A table-top robot of about 16 g shakes itself along on sixteen of these legs, so we need 320 a year. Each leg is also a solder post in the circuit.

Datum: the underside of the robot's body, on the leg's own axis. The leg is crimped into a barrel for 0.6 mm square wire, which runs from 0.4 mm to a stop 2.0 mm above the datum. Bare 0.45 mm wires are soldered across the leg with their middles 1.5 mm below the datum, so it must be straight and upright there.

The foot has to stand at least 5 mm outboard of the axis, or the robot topples too easily, and at least 8 mm below the datum, to clear the parts underneath. Neighbouring legs stand 2.54 mm away on the same line.

Worst load: 4 N straight up under the tip. The leg must spring back. Indoor use on smooth tables that don't conduct, since the legs are bare and live.

The barrel fixes the section at 0.6 mm square, so material and bend are what is left to choose.

One 45° bend and an 8.6 mm shin, measured from the bend's corner, put the tip 6.1 mm out and 9.1 mm down. The 4 N push then makes 4 x 6.1 = 24 N mm in the upright post. With a section modulus of 0.6³/6 = 0.036 mm³ that is 680 MPa. Spring steel wire takes it and springs back; bronze would have little or no margin.

I bend on a 3 mm radius, which is gentle on hard wire. The corner lies 3 mm below the body, so the curve starts 1.8 mm down and the post is still straight behind the soldered wires. The upper end is cut square, to meet the stop in the barrel. The tip is ground to a blunt 0.2 mm point over 0.3 mm.

Tin makes the steel solderable. The wire is baked after plating, so that hydrogen doesn't make it brittle.

The part in FreeCAD (millimetres):

```python
"""Leg. It splays toward +y, and ends in a blunt point."""

import math
import FreeCAD as App
import Part
from FreeCAD import Vector

POST = 0.6  # the stock square wire nearest to a wire-wrap post's 0.64
KNEE_Z, KNEE_R, SPLAY = 3, 3, 45
SHIN = 8.6
POINT_L, POINT_W = 0.3, 0.2
SLEEVE_TOP = 2

half = POST / 2
splay = math.radians(SPLAY)
tangent = KNEE_R * math.tan(splay / 2)  # from the sharp knee to either end of its bend
bend_z = -KNEE_Z + tangent


def knee_point(radius, angle):
    """A point of the bend, on the leg's -x side."""
    return Vector(-half, KNEE_R - radius * math.cos(angle), bend_z - radius * math.sin(angle))


# side profile, down to where the point begins
shin = Vector(0, math.sin(splay), -math.cos(splay)) * (SHIN - tangent - POINT_L)
outer = [knee_point(KNEE_R + half, a) for a in (0, splay / 2, splay)]
inner = [knee_point(KNEE_R - half, a) for a in (splay, splay / 2, 0)]
top_outer = Vector(-half, -half, SLEEVE_TOP)
top_inner = Vector(-half, half, SLEEVE_TOP)
profile = Part.Wire([
    Part.LineSegment(top_outer, outer[0]).toShape(),
    Part.Arc(*outer).toShape(),
    Part.LineSegment(outer[2], outer[2] + shin).toShape(),
    Part.LineSegment(outer[2] + shin, inner[0] + shin).toShape(),
    Part.LineSegment(inner[0] + shin, inner[0]).toShape(),
    Part.Arc(*inner).toShape(),
    Part.LineSegment(inner[2], top_inner).toShape(),
    Part.LineSegment(top_inner, top_outer).toShape(),
])
leg = Part.Face(profile).extrude(Vector(POST, 0, 0))

# blunt point, drawn along +y and then turned down to the shin
tip = POINT_W / 2
point = Part.makeWedge(-half, SHIN - POINT_L, -half, -tip, -tip,
                       half, SHIN, half, tip, tip)
point = point.rotated(Vector(0, 0, 0), Vector(1, 0, 0), SPLAY - 90)
point = point.translated(Vector(0, 0, -KNEE_Z))

result = leg.fuse(point).removeSplitter()
Part.show(result)
```
